- Spaces and ties flat plates in a small quadcopter's frame.
- Six sit between two 1.5 mm aluminium plates whose facing sides are 24 mm apart. Four more hold a 2.5 mm deck 24 mm above a circuit board.
- Every plate has a 3.2 mm hole for an M3 screw at each post. The screws reach at most 6.5 mm past the plate's face, from both ends.
- Worst load: under 100 N along the axis, in a hard landing, at the pair that also holds the tail's antenna bracket.
- Vibration at about 62 Hz in flight; outdoor use.
- 600 a year.

Both gaps are 24 mm, so one post serves all ten places. It is a plain 6 mm round bar cut to 24 mm, which a lathe turns, drills and taps from stock with almost no waste.

Each end has an M3 thread in a hole 10 mm deep. The longest screw reaches 6.5 mm, so there is room for the tap's lead and no screw bottoms before it clamps. 4 mm stays solid in the middle.

Round the thread the wall is 1.5 mm and the section 21 mm², so 100 N is only 5 MPa. The diameter is there for the thread and for a seat on the plate, not for strength. 6061-T6 is light and takes an M3 thread well, and anodising covers it outdoors. A 0.3 mm chamfer on the outer edges keeps burrs off the rims of the seating faces. At a sharp thread mouth the tap can raise a burr that holds the post off its plate, as the plate's 3.2 mm hole leaves only 0.1 mm of room round the thread. So each mouth has a 90° countersink, 3.3 mm across, which is wider than that hole and keeps the burr below the seating face.

The part in FreeCAD (millimetres):

```python
"""Standoff."""

import FreeCAD as App
import Part
from FreeCAD import Vector

FRAME_GAP = 24
STANDOFF_D = 6
STANDOFF_THREAD = 10
STANDOFF_MOUTH = 3.3  # across the countersink, wider than the plate's hole

d = STANDOFF_D
length = FRAME_GAP
bore = 3
depth = STANDOFF_THREAD

part = Part.makeCylinder(d / 2, length)
part = part.makeChamfer(0.3, [e for e in part.Edges if isinstance(e.Curve, Part.Circle)])
part = part.cut([
    Part.makeCylinder(bore / 2, depth),
    Part.makeCylinder(bore / 2, depth, Vector(0, 0, length - depth)),
])

# Countersink both thread mouths, so that no burr stands on a seating face
mouths = [
    e for e in part.Edges
    if isinstance(e.Curve, Part.Circle)
    and abs(e.Curve.Radius - bore / 2) < 1e-6
    and min(abs(e.Curve.Center.z), abs(e.Curve.Center.z - length)) < 1e-6
]
part = part.makeChamfer((STANDOFF_MOUTH - bore) / 2, mouths)

result = part
Part.show(result)
```
